This door closes the belly of a small delivery aircraft and carries its parcel until the drop. Datum: x aft from the wing's leading edge, y right, z up.

- Opening in the 1 mm skin: x 0.5 to 119.5, y ±37.4. The belly outside falls from z 6.1 in front to 0.2 behind; stay flush.
- Hinge: 2 mm pins on y 24, z 13, from frames at x 0 and 120, ending at x 10 and 110. Swing: 90° down.
- Rod fork, slot 1.6 mm, with a 1.55 mm pin at x 104, y 11.3, z 25.7; shut, the rod pulls straight up.
- Parcel: 84 × 56 mm, edges rounded 4 mm, standing on z 7 about x 52, y 0; it must fall past the open door.
- Ledges on both frames: 6 mm deep, y −36 to 8, underside at z 10.
- Loads: parcel 16 N down, landing 75 N up.
- Three a year, used on grass and in sun.

The parcel sits between hinge and free edge while the rod holds only one end, so the door must not twist. I make it a closed box: a 1.2 mm outer skin, a 0.8 mm deck at z 7 and a rib along the middle. Ahead of x 34 there is too little depth to hollow it usefully. PA12 powder printing makes box, knuckles and horn in one piece; 4.5 mm holes in the deck let the powder out.

The parcel's moment is 16 × 24 = 384 N mm, which puts about 30 N on the 1.5 mm horn. The horn stands at x 104, beyond the parcel's end at 94. With the door open, the deck hangs at y 30, 2 mm outside the parcel's side. The parcel reaches 4 mm past the hinge line, so it needs its rounded edges: the turning deck would lift a square one by 1.5 mm.

End ribs stop 0.15 mm under the ledges, so a landing loads the frames and not the rod. The edge gaps are 0.8 mm, and 1.4 mm on the hinge side.

CAD program (build123d, mm):

```python
"""Door."""

import functools
import math
from build123d import *

ON = (Align.CENTER, Align.CENTER, Align.MIN)
CUT = Mode.SUBTRACT
SIDES = (1, -1)  # right, left
PLY = 3
PRINT_WALL = 0.8
RUN = 0.2  # play of a pin in a printed or laser-cut hole
TRIM_R = 1.5
WING_Z = 175
POD_TOP = WING_Z - 0.2
NOSE = ((-119, 92, 108, 20, 24, 19), (-110, 67, 112, 25, 54, 27), (-62, 25, POD_TOP, 41, 89, 57), (-8, 7, POD_TOP, 43, 84, 59))
CABIN = (NOSE[-1], (99, -5, POD_TOP, 54, 83, 60), (206, 4, POD_TOP, 41, 75, 62))
CONE = ((206, 4, 178, 41, 75, 62), (303, 9, 178, 11, 17, 16))
PYLON_STEP = 3  # length of the ramp behind the trailing edge
POD_WALL = 1
POD_CORNER = 6
POD_DRAFT = 1.3  # crown of top, belly and end faces
POD_FIT = POD_WALL + 0.2  # what is glued inside keeps this far from the outside
FRONT_X = -3
BAY_FRAME_X = 120
DOOR_X, DOOR_Y = (0.5, 119.5), 37.4  # the opening
DOOR_GAP, DOOR_HINGE_GAP = 0.8, 1.4
HINGE_Y, HINGE_Z = 24, 13
DOOR_HORN, DOOR_HORN_ANGLE = 18, 135
DOOR_DECK_Y, DOOR_HOLLOW_X = (-33, 30), 34  # the door is a closed box, so that the parcel does not twist it
DOOR_STOP_Y = (-36, 8)
DOOR_STOP_Z = 10
DOOR_STOP_L = 6
DOOR_DRAWN = 0.15  # gap between end ribs and ledges when the door is shut
PARCEL_Z = 7
BALL_OFF = 4
CLEVIS_PIN_D = 1.55
HORN_T = 1.5
ARM_FACE = 12


def block(x, y, z, mode=Mode.ADD):
    """A box between pairs of limits."""
    with Locations((sum(x) / 2, sum(y) / 2, sum(z) / 2)):
        Box(abs(x[1] - x[0]), abs(y[1] - y[0]), abs(z[1] - z[0]), mode=mode)


def patch(x, y, radius=0, mode=Mode.ADD):
    """A rectangle between pairs of limits."""
    with Locations((sum(x) / 2, sum(y) / 2)):
        size = abs(x[1] - x[0]), abs(y[1] - y[0])
        RectangleRounded(*size, radius, mode=mode) if radius else Rectangle(*size, mode=mode)


def between(a, b, t):
    return a + (b - a) * t


def along(origin, way):
    """The place of a round piece whose z points this way."""
    return Plane(origin, z_dir=way).location


def bore(origin, way, d, length, lead_in=0):
    """A hole from origin along way, with a chamfer at its mouth."""
    with Locations(along(origin, way)):
        Cylinder(d / 2, length, align=ON, mode=CUT)
        if lead_in:
            Cone(d / 2 + lead_in, d / 2, lead_in, align=ON, mode=CUT)


def blend(rows, t):
    n = len(rows) - 1
    return [sum(math.comb(n, k) * t**k * (1 - t) ** (n - k) * row[i] for k, row in enumerate(rows)) for i in range(6)]


def widest(belly, top, low, wide, high):
    return between(belly, top, math.sqrt(wide - low) / (math.sqrt(wide - low) + math.sqrt(wide - high)))


def pod_row(x, inset=0, rows=None):
    """The row at x, moved inward square to the skin."""
    rows = rows or (NOSE if x < CABIN[0][0] else CABIN if x <= CONE[0][0] else CONE)
    t = (x - rows[0][0]) / (rows[-1][0] - rows[0][0])
    for _ in range(12):
        before, after = blend(rows, t - 1e-3), blend(rows, t + 1e-3)
        t += (x - blend(rows, t)[0]) * 2e-3 / (after[0] - before[0])
    _, belly, top, low, wide, high = blend(rows, t)
    _, d_belly, d_top, d_low, d_wide, d_high = [(b - a) / (after[0] - before[0]) for a, b in zip(before, after)]
    mid, corners = widest(belly, top, low, wide, high), []
    for half, rise, d_half, d_rise in ((low, mid - belly, d_low, -d_belly), (high, top - mid, d_high, d_top)):
        lean = min(2 * math.atan((wide - half) / rise), 1.2)
        flat_in, side_in = inset * math.hypot(1, d_rise), inset * math.hypot(1, d_half * math.cos(lean) + d_rise * math.sin(lean))
        corners.append((flat_in, half - (side_in - flat_in * math.sin(lean)) / math.cos(lean)))
    return x, belly + corners[0][0], top - corners[1][0], corners[0][1], wide - inset * math.hypot(1, d_wide), corners[1][1]


def pod_outline(x, inset=0, rows=None):
    """The section at x, drawn as seen along -x: flat top and belly, bulged sides."""
    _, belly, top, low, wide, high = pod_row(x, inset, rows)
    crown = math.tan(math.radians(POD_DRAFT))
    with BuildSketch() as outline:
        with BuildLine():
            for side in SIDES:
                foot, shoulder = (side * low, belly + low * crown), (side * high, top - high * crown)
                Line((0, belly), foot)
                ThreePointArc(foot, (side * wide, widest(belly, top, low, wide, high)), shoulder)
                Line(shoulder, (0, top))
        make_face()
        fillet([corner for corner in outline.vertices() if abs(corner.X) > 1], POD_CORNER - inset)
    return outline.face()


@functools.cache
def pod_part(rows, inset=0):
    """Nose, cabin or tail cone; with inset, the room inside."""
    if rows == NOSE:
        stations = [(x, rows) for x in (rows[0][0] + inset, *(blend(rows, k / 8)[0] + inset * (8 - k) / 8 for k in range(1, 8)))] + [(CABIN[0][0], CABIN)]
    elif rows == CABIN:
        stations = [(blend(rows, k / 4)[0], rows) for k in range(5)]
    else:
        stations = [(rows[0][0], CABIN), (rows[0][0] + PYLON_STEP + inset, rows), (rows[1][0] - inset, rows)]
    with BuildPart() as part:
        loft([Plane.YZ.offset(x) * pod_outline(x, inset, source) for x, source in stations], ruled=rows == CONE)
    return part.part


def pod_layer(rows, outer, inner, outline, z):
    """What lies between two depths under the skin, inside an outline seen from above."""
    with BuildPart() as layer:
        extrude(Plane.XY.offset(z[0]) * outline, z[1] - z[0], dir=(0, 0, 1))
        add(pod_part(rows, outer), mode=Mode.INTERSECT)
        add(pod_part(rows, inner), mode=CUT)
    return layer.part


def window(x, y, radius=TRIM_R):
    with BuildSketch() as sketch:
        patch(x, y, radius)
    return sketch.face()


DOOR_PIN = Vector(0, DOOR_HORN, 0).rotate(Axis.X, DOOR_HORN_ANGLE) + Vector(BAY_FRAME_X - ARM_FACE - BALL_OFF, HINGE_Y, HINGE_Z)

ends = (DOOR_X[0] + DOOR_GAP, DOOR_X[1] - DOOR_GAP)
with BuildPart() as fittings:
    block(ends, DOOR_DECK_Y, (-2, PARCEL_Z))  # the parcel stands on this deck
    for x in ((DOOR_HOLLOW_X, DOOR_PIN.X - 1), (DOOR_PIN.X + 1, BAY_FRAME_X - DOOR_STOP_L)):
        for y in ((DOOR_DECK_Y[0] + 1, -0.5), (0.5, DOOR_DECK_Y[1] - 1)):
            block(x, y, (-2, PARCEL_Z - PRINT_WALL), CUT)
            for at in {x[0] + 4.5, x[1] - 4.5}:  # the powder comes out here
                bore((at, sum(y) / 2 - 8, PARCEL_Z), (0, 0, -1), 4.5, PRINT_WALL)
    for x in ((ends[0], FRONT_X + PLY + DOOR_STOP_L - 1), (BAY_FRAME_X - DOOR_STOP_L + 1, ends[1])):  # these ribs meet the ledges
        block(x, (DOOR_STOP_Y[0] + 1, DOOR_STOP_Y[1]), (-2, DOOR_STOP_Z - DOOR_DRAWN))
    for x in ((FRONT_X + PLY + 0.3, 7), (BAY_FRAME_X - 7, BAY_FRAME_X - 0.3)):  # knuckles
        with BuildSketch(Plane.YZ.offset(max(x[0], ends[0]))):
            Polygon((HINGE_Y - 12, -2), (HINGE_Y + 3, -2), (HINGE_Y + 3, HINGE_Z), (HINGE_Y - 3, HINGE_Z), align=None)
        extrude(amount=min(x[1], ends[1]) - max(x[0], ends[0]))
        with Locations(along((x[0], HINGE_Y, HINGE_Z), (1, 0, 0))):
            Cylinder(3.5, x[1] - x[0], align=ON)
        bore((x[0], HINGE_Y, HINGE_Z), (1, 0, 0), 2 + RUN, x[1] - x[0], 0.3)
    with BuildSketch(Plane.YZ.offset(DOOR_PIN.X - HORN_T / 2)):  # horn
        Polygon((DOOR_PIN.Y - 14, -2), (DOOR_PIN.Y + 10, -2), (DOOR_PIN.Y + 2.8, DOOR_PIN.Z), (DOOR_PIN.Y - 2.8, DOOR_PIN.Z), align=None)
        with Locations((DOOR_PIN.Y, DOOR_PIN.Z)):
            Circle(3)
            Circle((CLEVIS_PIN_D + RUN) / 2, mode=CUT)
    extrude(amount=HORN_T)
    add(pod_part(CABIN, POD_WALL / 2), mode=Mode.INTERSECT)
with BuildPart() as door:
    add(pod_layer(CABIN, 0, POD_FIT, window(ends, (DOOR_GAP - DOOR_Y, DOOR_Y - DOOR_HINGE_GAP)), (-5, 20)))
    add(fittings.part)

result = door.part
```
